- The running surface of a pallet shuttle's driven wheel, on a steel rail.
- Core: steel, 90 mm in diameter and 34 mm wide, knurled. It has two grooves, 4 mm wide and 2 mm deep, their middles 10 and 24 mm from the inner edge.
- The axle stands 53 mm above the rail.
- Load: 2.3 kN in steady running, about 5 kN for a moment when another wheel crosses a rail gap.
- Speed up to 1.23 m/s. The drive's peak is 179 N m, all of it on this wheel in the worst case.
- The rail's upright web is 6 mm beyond the wheel's outer face.
- Dry warehouse, dust and splinters.
- 1,600 a year.

Axle height and core leave a layer 8 mm thick, 106 mm outside. The question is which elastomer carries 2.3 kN on it. Plain rubber would manage about 1 kN at this size and polyurethane of 95 Shore A about 2.7 kN; both are estimates to be tested, as is the brief load at rail gaps.

The tread uses the core's full 34 mm to keep the pressure low. Both running edges have a 1 mm chamfer, so no sharp lip tears on a splinter or the rail web.

It is moulded and cured hot directly on the core. The material fills the two grooves, which lock it sideways, while the knurl and bond take the drive. At peak, 179 N m / 0.045 m over 9,600 mm² is 0.4 MPa of shear. The mould parts at the middle of the tread.

CAD program (build123d, mm):

```python
"""Tread. z runs outward along the axle from the face of the wall that carries it; the tread's inner edge lies at z = 24."""

from build123d import *

WHEEL_D, CORE_D, TREAD_W, WHEEL_OUT = 106, 90, 34, 58
TREAD_FROM = WHEEL_OUT - TREAD_W
BOND_GROOVES, BOND_GROOVE = (34, 48), (4, 2)  # middles, width and depth: with a knurl they key a tread to its core


def outline(corners, plane=Plane.XY):
    """A closed sketch through (x, y) or (x, y, radius)."""
    with BuildSketch(plane) as sketch:
        Polygon(*[c[:2] for c in corners], align=None)
        for x, y, radius in (c for c in corners if len(c) > 2):
            fillet(sketch.vertices().sort_by_distance((x, y, 0))[0], radius)
    return sketch.sketch


def broken(profile):
    """A turned profile of (diameter, z) or (diameter, z, chamfer) as plain (radius, z) corners."""
    points, out = [Vector(p[0] / 2, p[1]) for p in profile], []
    for k, (p, given) in enumerate(zip(points, profile)):
        near = (points[k - 1], points[(k + 1) % len(points)])
        out += [p + (q - p).normalized() * given[2] for q in near] if len(given) > 2 else [p]
    return [(p.X, p.Y) for p in out]


def turn(profile, mode=Mode.ADD, plane=Plane.XY):
    """Revolves a profile about the normal of the plane."""
    section = Plane(plane.origin, x_dir=plane.x_dir, z_dir=-plane.y_dir)
    revolve(outline(broken(profile), section), Axis(plane.origin, plane.z_dir), mode=mode)


GROOVE_FLOOR = CORE_D - 2 * BOND_GROOVE[1]
GROOVE_SPANS = [(z - BOND_GROOVE[0] / 2, z + BOND_GROOVE[0] / 2) for z in BOND_GROOVES]
TREAD_SEAT = [(CORE_D, TREAD_FROM), *[p for z0, z1 in GROOVE_SPANS for p in ((CORE_D, z0), (GROOVE_FLOOR, z0), (GROOVE_FLOOR, z1), (CORE_D, z1))], (CORE_D, WHEEL_OUT)]
flanged = False

with BuildPart() as part:
    turn([(WHEEL_D, TREAD_FROM) if flanged else (WHEEL_D, TREAD_FROM, 1), (WHEEL_D, WHEEL_OUT, 1), *TREAD_SEAT[::-1]])

result = part.part
```
